A ground radar hangs under a spraying drone, between two crossbars. Design what carries it. The datum is the middle of the plane that touches the crossbars from below; y points forward.

- **Crossbars:** 18 mm tubes along x at y ±143.3, each with M4 bolts at x ±45.
- **Radar:** 136 mm across, hung from below on four M4 screws at x ±28, y ±25.
- **Tank coupling:** a 70 × 24 mm foot standing on top at y 25. It shares the two front radar screws.
- **Level switch:** 16 × 28 mm, on top at x −50, y 92, with two M3 screws 18 mm apart along y.

The tank's valve ends 29 mm above the datum. Radar and cover weigh about 0.6 kg and see 3 g on landing. Spray drips on everything here. Yearly need: 20,000.

Everything bolts to one flat plane, so this is a sheet part: 2 mm 5052-H32, which bends well and resists corrosion, stamped and then anodised.

The floor is 144 mm wide, enough to back the whole 136 mm radar. Its long edges are turned up into lips 14 mm high, which stiffen it against the radar's shaking and stay below the tank's valve. The lips run 240 mm and end about 14 mm short of the crossbars. Only a flat tongue, 116 mm wide, continues under each tube and 10 mm past its bolts.

Strength is no concern: 0.6 kg at 3 g is 18 N. In mid-span that gives 1.3 N m, about 13 MPa even in a flat strip 144 mm wide.

M4 holes are 4.5 mm and M3 holes 3.4 mm, all pierced in the flat.

The part in CadQuery (millimetres):

```python
"""Radar tray. Its floor's top is z = 0."""

import cadquery as cq

SHEET = 2
TANK_Y = 25
SKID_Z = 17
FOOT_Y = 160
SPLAY_Y = 0.1  # run per height
CROSSBAR_Z = 184
TRAY_BOLT_X = 45
RADAR_SCREWS = [(x, y) for y in (TANK_Y, -TANK_Y) for x in (28, -28)]
LEVEL_X, LEVEL_Y = -50, 92

CROSSBAR_Y = FOOT_Y - SPLAY_Y * (CROSSBAR_Z - SKID_Z)

TRAY_W, TRAY_L, TRAY_LIP, TRAY_TAB = 144, 240, 14, 116

channel = (
    cq.Workplane("XY", origin=(0, 0, -SHEET))
    .box(TRAY_W, TRAY_L, TRAY_LIP + SHEET, centered=(True, True, False))
    .faces("<Z")
    .edges("|Y")
    .fillet(2 * SHEET)
)
inside = (
    cq.Workplane("XY")
    .box(TRAY_W - 2 * SHEET, TRAY_L, TRAY_LIP, centered=(True, True, False))
    .faces("<Z")
    .edges("|Y")
    .fillet(SHEET)
)
tab = (
    cq.Workplane("XY", origin=(0, 0, -SHEET))
    .box(TRAY_TAB, 2 * (CROSSBAR_Y + 10), SHEET, centered=(True, True, False))
    .edges("|Z")
    .fillet(5)
)

tray = (
    channel.cut(inside)
    .union(tab)
    .copyWorkplane(cq.Workplane("XY"))
    .rarray(2 * TRAY_BOLT_X, 2 * CROSSBAR_Y, 2, 2)
    .hole(4.5, SHEET)
    .pushPoints(RADAR_SCREWS)
    .hole(4.5, SHEET)
    .pushPoints([(LEVEL_X, LEVEL_Y - 9), (LEVEL_X, LEVEL_Y + 9)])
    .hole(3.4, SHEET)
)

result = tray
```
